Each side of a toy robot's head has a round ear, and this piece closes its middle and keeps the ear's ring on the head. Taking the flat on the head as zero, the ring has a 5.3 mm hole through it and a round recess with its floor at 1.3 mm and its rim at 2.3 mm; the recess is 14.8 mm across at the floor and 15 mm at the rim. Behind the ring is a 5.1 mm hole through the head's wall, about 2.2 mm thick, split across by the seam of the head, with 8 mm of free room inside. Children will pick at it with their nails, and no fastener may show; we need 60,000 a year.

One piece has to fill the recess and reach through ring and wall, so it is a domed disc on a peg, moulded in ABS and glued in. The disc is 14.6 mm across. Its edge sits in the recess and ends only 0.2 mm above the rim, which gives a nail little to catch.

The peg tapers from 5 to 4.8 mm and reaches 2.9 mm below the head's flat, so it passes right through the wall. A 1.8 mm bore runs up the peg to 1.1 mm under the top of the dome. Without it, the thick middle would sink as it cools. Seven small beads on a 4.2 mm radius stand about 0.5 mm above the dome as decoration. The mould parts under the disc, where the line is hidden in the recess.

CAD program (CadQuery, mm):

```python
"""Ear cap."""

import math

import cadquery as cq

PILOT_D = 1.8
BOSS_D = 5.0
EAR_CAP_D = 14.6

r = EAR_CAP_D / 2

# domed top: level at the axis, falling 1.5 to the rim
dome_r = ((r - 0.05) ** 2 + 1.5**2) / (2 * 1.5)
dome_mid = (r / 2, 4 - dome_r + math.sqrt(dome_r**2 - (r / 2) ** 2))

cap = (
    cq.Workplane("XZ")
    .polyline(
        [
            (0, 4),
            (0, 2.9),
            (PILOT_D / 2, 2.9),
            (PILOT_D / 2, -2.9),
            (BOSS_D / 2 - 0.1, -2.9),
            (BOSS_D / 2, 1.3),
            (r, 1.3),
            (r - 0.05, 2.5),
        ]
    )
    .threePointArc(dome_mid, (0, 4))
    .close()
    .revolve(360, (0, 0), (0, 1))
)

bumps = (
    cq.Workplane("XY", origin=(0, 0, 3.1))
    .polarArray(4.2, 0, 360, 7)
    .sphere(0.95)
)

result = cap.union(bumps)
```
